An outdoor circuit breaker keeps its spring mechanism in a steel cabinet that hangs under a beam. Please design the plate that closes the cabinet's top. The datum is the middle pole's upright axis, with x to the right and y to the rear.

- Inner faces: side walls at x = ±289.8, front wall at y = -127.3 with 3 mm bends, door frame at y = 317.3.
- Four M12 studs at x = ±277, y = ±55 hang the cabinet and its contents, about 95 kg.
- A drive rod passes upright at x = 64.7, y = 79.3. The beam's opening there is 52 mm across. A rubber boot's rim, 54 to 72 mm across, is squeezed round it.
- The closed breaker presses beam and cabinet together with 2400 N, through a 20.6 mm spacer at x = 0, y = 40. A partition stands below, from y = 47 to 51.8.

Rain can reach the joint. We build 600 a year.

This plate must hang 95 kg, pass a 2400 N thrust to the partition and keep rain out. I cut it by laser from flat S235 and paint it with the cabinet.

It is 4.76 mm thick. An arc-welded stud wants a plate of at least a quarter of its diameter, 3 mm for M12, so 2.66 mm sheet would be too thin. Welded studs also need no holes, which leaves the rod's passage as the only way through.

The studs stand 12.8 mm from the side walls. Their pull therefore reaches the walls over a short lever, and the plate needs no ribs. The spacer reaches back to y = 50.3, over the partition's edge, so its thrust reaches that over a short lever too.

The outline is 579.7 x 444.7 mm, with 3 mm radii at the front to fit the wall's bends. The passage is 52 mm, like the beam's, so the boot's rim lies wholly on steel.

CAD program (FreeCAD, mm):

```python
"""Cabinet roof."""

import math
import FreeCAD as App
import Part
from FreeCAD import Vector


GAUGE_12 = 2.66
PLATE_5 = 4.76
PLATE_16 = 15.88
CAB_W = 585
CAB_D = 450
CAB_BEND = 3
BEAM_D = 260
BOX_D = 80
FRONT = -BEAM_D / 2
CAB_REAR = FRONT + CAB_D
CAB_IN = CAB_W - 2 * GAUGE_12
BOSS_H = 15
CRANK_T = PLATE_16
OUTER = BOX_D / 2 + BOSS_H + 0.5  # y where two cranks begin, side by side; the drive rod is pinned to the rear one
SWING = 45  # degrees that the drive rod's crank turns, in an upright plane seen from the front
DRIVE_R, DRIVE_ANGLE = 70, -SWING / 2
PASSAGE = 52
DRIVE_Y = OUTER + 1.5 * CRANK_T
PASSAGE_AT = Vector(DRIVE_R * math.cos(math.radians(DRIVE_ANGLE)), DRIVE_Y, 0)


def cabinet_plan():
    """The inside of the cabinet from above, about the middle pole's axis."""
    front, rear = FRONT + GAUGE_12, CAB_REAR - GAUGE_12
    x, r = CAB_IN / 2, CAB_BEND
    m = r * (1 - math.sqrt(0.5))  # from the sharp corner to the middle of the bend, in x and y
    left = Part.Arc(Vector(-x, front + r, 0), Vector(-x + m, front + m, 0), Vector(-x + r, front, 0))
    right = Part.Arc(Vector(x - r, front, 0), Vector(x - m, front + m, 0), Vector(x, front + r, 0))
    edges = [
        left.toShape(),
        Part.makeLine(Vector(-x + r, front, 0), Vector(x - r, front, 0)),
        right.toShape(),
        Part.makeLine(Vector(x, front + r, 0), Vector(x, rear, 0)),
        Part.makeLine(Vector(x, rear, 0), Vector(-x, rear, 0)),
        Part.makeLine(Vector(-x, rear, 0), Vector(-x, front + r, 0)),
    ]
    return Part.Face(Part.Wire(edges))


roof = cabinet_plan().extrude(Vector(0, 0, PLATE_5))
roof = roof.cut(Part.makeCylinder(PASSAGE / 2, PLATE_5, PASSAGE_AT))

result = roof
Part.show(result)
```
